- Left foot of a small walking robot.
- Datum: the ankle axis on the leg's plane; x backward, y outward. The floor is 42 mm below.
- Ankle: a 10 mm fork, its plates sweeping 20.3 mm. A 21.9 mm horn, 3 mm thick, and a 21.96 mm hub clamp the foot with four M2.5 screws on a 15 mm circle; a 5.6 mm screw head lies between them.
- Side bar, 12 × 8 mm: runs inward from y 20 at x 12, flush with the sole. M3 screws from below at x 13.5, y 14 and −1.
- Force films, 7.6 mm across and 0.3 mm thick, at x −57 and 27, y 0; 2.3 mm thick sleeves and leads leave outward. Under each film lies a 4 mm rubber puck, 0.5 mm thick and pressed by 0.1 mm. The rubber below the sole is 2.5 mm thick.
- Lead covers at y 20: M2 screws 3.5 mm each side of each film, 5.5 mm above the sole.
- The other foot's bar passes at y −18.
- Load: 15.7 N acting 51 mm inward.
- Two a year.

Ankle, bar and films must keep their places to one another, so foot and tongue are one piece, milled from a 6061-T6 block in three set-ups.

- **Tongue:** 9 mm thick, 0.5 mm clear of each fork plate. Seats of 22 mm leave a 3 mm web, with a 7 mm hole for the screw head. The side load of 15.7 × 51 = 800 N mm over about 60 mm³ across the seats gives 13 MPa.
- **Body:** 17 mm high under the ankle: 8 mm for the bar's slot and 9 mm above it for the threads. The top stays 2.2 mm below the fork's sweep. Toward toe and heel it slopes to 8 and 10 mm to save weight, and 10 mm holes take out more.
- **Width:** from y 20, where leads and bar start, to −7, which leaves 11 mm to the passing bar.
- **Film pockets:** 0.7 mm deep at the film, for its 0.3 mm and the pressed puck's 0.4 mm, and 3 mm at the sleeve, so the film lies flat and only the wires bend.

CAD program (build123d, mm):

```python
"""Left foot. The origin is the ankle axis on the leg's plane, with x backward and z up. Here y runs inward, against the brief's: the outer face is y = -20."""

import math
from collections import namedtuple
from build123d import *

ANKLE_H = 42  # ankle axis over the floor
LEFT = -1
Thread = namedtuple("Thread", "d pitch clear sink key")  # major diameter, pitch, clearance hole, ISO 10642 head, its key
M3 = Thread(3, 0.5, 3.4, 6.72, 2)
M25 = Thread(2.5, 0.45, 2.9, 5.6, 1.5)
M2 = Thread(2, 0.4, 2.4, 4.48, 1.3)
DRILL_POINT = 118
RUN_OUT = 3  # pitches that a blind hole is drilled past its thread
LEAD_IN = 0.3
BAR_W = 26
LIGHT_D = 10  # lightening holes
TONGUE_T = 9
SEAT_D, SEAT_DEPTH = 22, 3  # seats of horn and hub
WEB_HOLE = 7  # room for the horn screw's head
HUB_PCD, HUB_SCREWS = 15, 4
TOE, HEEL = 63, 33
FOOT_W, FOOT_IN = 27, 7  # width, and how much of it lies inside the leg's plane
FOOT_T, TOE_T, HEEL_T = 17, 8, 10
INSTEP = 20  # the flat top reaches so far each way
FOOT_BLEND = 6
FOOT_HOLES = (-29, -46)
SIDE_HOLE_D, SIDE_HOLE_Z = 8, 8
PAD_L, PAD_T = 12, 1
TREAD_T = 1.5
PUCK_T = 0.5
PUCK_PRESS = 0.1
SENSOR_T = 0.3
SLEEVE_W = 6
SENSOR_SEAT_D, SENSOR_SEAT = 9, SENSOR_T + PUCK_T - PUCK_PRESS  # its seat, across and deep
TAIL_WAY, ROOM_DEPTH = SLEEVE_W + 1, 3  # film, tail and sleeve lie flat in the pocket; only the wires bend
ROOM_START = 9
SOLE = PAD_T + TREAD_T - ANKLE_H
STAY_W = 12
STAY_H = 8
STAY_X = 12  # behind the left ankle, ahead of the right one
STAY_PLAY = 0.1
STAY_SCREWS, STAY_THREAD = (6, 21), 7.5  # from the foot's outer face
STAY_SCREW_X = 1.5  # they stand so far off the bar's middle, clear of a groove that the bar has for a lead
COVER_PITCH, COVER_SCREW_Z, COVER_THREAD = 7, 5.5, 5  # its two screws, over the sole
UP, DOWN = (Align.CENTER, Align.CENTER, Align.MIN), (Align.CENTER, Align.CENTER, Align.MAX)


def point_of(d):
    return d / 2 / math.tan(math.radians(DRILL_POINT / 2))


def drilled(d, depth):
    """A blind hole that ends in the drill's point, at the current locations."""
    Cylinder(d / 2, depth, align=DOWN, mode=Mode.SUBTRACT)
    with Locations((0, 0, -depth)):
        Cone(0, d / 2, point_of(d), align=DOWN, mode=Mode.SUBTRACT)


def tapped(thread, depth):
    Cylinder(thread.d / 2, depth, align=DOWN, mode=Mode.SUBTRACT)
    drilled(thread.d - thread.pitch, depth + RUN_OUT * thread.pitch)


def lead_in(d):
    Cone(d / 2, d / 2 + LEAD_IN, LEAD_IN, align=DOWN, mode=Mode.SUBTRACT)


def outline(corners):
    """A closed outline through corners (x, y, radius)."""
    with BuildSketch() as sketch:
        Polygon(*[c[:2] for c in corners], align=None)
        for x, y, radius in corners:
            if radius:
                fillet(sketch.vertices().sort_by_distance((x, y, 0))[0], radius)
    return sketch.sketch


def tongue_seats(faces):
    """The same seat in both faces of a tongue, for horn and hub, and the holes through the web between them."""
    with Locations(*faces):
        Cylinder(SEAT_D / 2, SEAT_DEPTH, align=DOWN, mode=Mode.SUBTRACT)
        lead_in(SEAT_D)
    with Locations(faces[0]):
        Cylinder(WEB_HOLE / 2, TONGUE_T, align=DOWN, mode=Mode.SUBTRACT)
        with PolarLocations(HUB_PCD / 2, HUB_SCREWS, 45):
            Cylinder(M25.clear / 2, TONGUE_T, align=DOWN, mode=Mode.SUBTRACT)


def sensor_pocket(length):
    """A force sensor lies flat in it, over the sole, z = 0: a round seat, a way for its tail toward +y, and a deeper room for its sleeve."""
    Cylinder(SENSOR_SEAT_D / 2, SENSOR_SEAT, align=UP, mode=Mode.SUBTRACT)
    Box(TAIL_WAY, ROOM_START, SENSOR_SEAT, align=(Align.CENTER, Align.MIN, Align.MIN), mode=Mode.SUBTRACT)
    with Locations((0, ROOM_START)):
        Box(TAIL_WAY, length - ROOM_START, ROOM_DEPTH, align=(Align.CENTER, Align.MIN, Align.MIN), mode=Mode.SUBTRACT)
    with Locations((0, ROOM_START), (0, length)):
        Cylinder(TAIL_WAY / 2, ROOM_DEPTH, align=UP, mode=Mode.SUBTRACT)


FOOT_TOP = SOLE + FOOT_T
FOOT_SIDE = [(-TOE, SOLE, 0), (HEEL, SOLE, 0), (HEEL, SOLE + HEEL_T, 0), (INSTEP, FOOT_TOP, 0), (-INSTEP, FOOT_TOP, 0), (-TOE, SOLE + TOE_T, 0)]
FOOT_OUT = FOOT_W - FOOT_IN
FOOT_MID = FOOT_W / 2 - FOOT_IN
PADS = {"toe": PAD_L / 2 - TOE, "heel": HEEL - PAD_L / 2}
COVER_SCREWS = [(x + k * COVER_PITCH / 2, SOLE + COVER_SCREW_Z) for x in PADS.values() for k in (-1, 1)]
side = LEFT

stay_x = -side * STAY_X
with BuildPart() as body:
    with BuildSketch(Plane.XZ.offset(-side * FOOT_MID)):
        add(outline(FOOT_SIDE))
    extrude(amount=FOOT_W / 2, both=True)
    with BuildSketch(Plane.XZ) as tongue:
        Circle(BAR_W / 2)
        Rectangle(BAR_W, -FOOT_TOP, align=(Align.CENTER, Align.MAX))
        with Locations((0, FOOT_TOP)):
            Rectangle(2 * INSTEP, 1, align=(Align.CENTER, Align.MAX))
        fillet([v for v in tongue.vertices() if abs(v.Y - FOOT_TOP) < 1e-6 and abs(v.X) < INSTEP - 1], FOOT_BLEND)
    extrude(amount=TONGUE_T / 2, both=True)
    tongue_seats([Pos(0, y * TONGUE_T / 2) * Rot(-y * 90, 0, 0) for y in (-1, 1)])
    with Locations(*[(x, side * FOOT_MID, SOLE) for x in FOOT_HOLES]):
        Cylinder(LIGHT_D / 2, FOOT_T, align=UP, mode=Mode.SUBTRACT)
    with Locations(Pos(-stay_x, side * FOOT_MID, SOLE + SIDE_HOLE_Z) * Rot(90, 0, 0)):
        Cylinder(SIDE_HOLE_D / 2, FOOT_W, mode=Mode.SUBTRACT)
    with Locations((stay_x, side * FOOT_MID, SOLE)):
        Box(STAY_W + STAY_PLAY, FOOT_W, STAY_H, align=UP, mode=Mode.SUBTRACT)
    outer, inner = [Pos(stay_x - side * STAY_SCREW_X, side * (FOOT_OUT - y), SOLE + STAY_H) * Rot(180, 0, 0) for y in STAY_SCREWS]
    with Locations(outer):
        Cylinder(M3.d / 2, FOOT_T - STAY_H, align=DOWN, mode=Mode.SUBTRACT)
    with Locations(inner):
        tapped(M3, STAY_THREAD)
    with Locations(*[Pos(x, side * FOOT_OUT, z) * Rot(-side * 90, 0, 0) for x, z in COVER_SCREWS]):
        tapped(M2, COVER_THREAD)
    with Locations(*[Pos(x, 0, SOLE) * Rot(0, 0, 90 - side * 90) for x in PADS.values()]):
        sensor_pocket(FOOT_OUT)

result = body.part
```
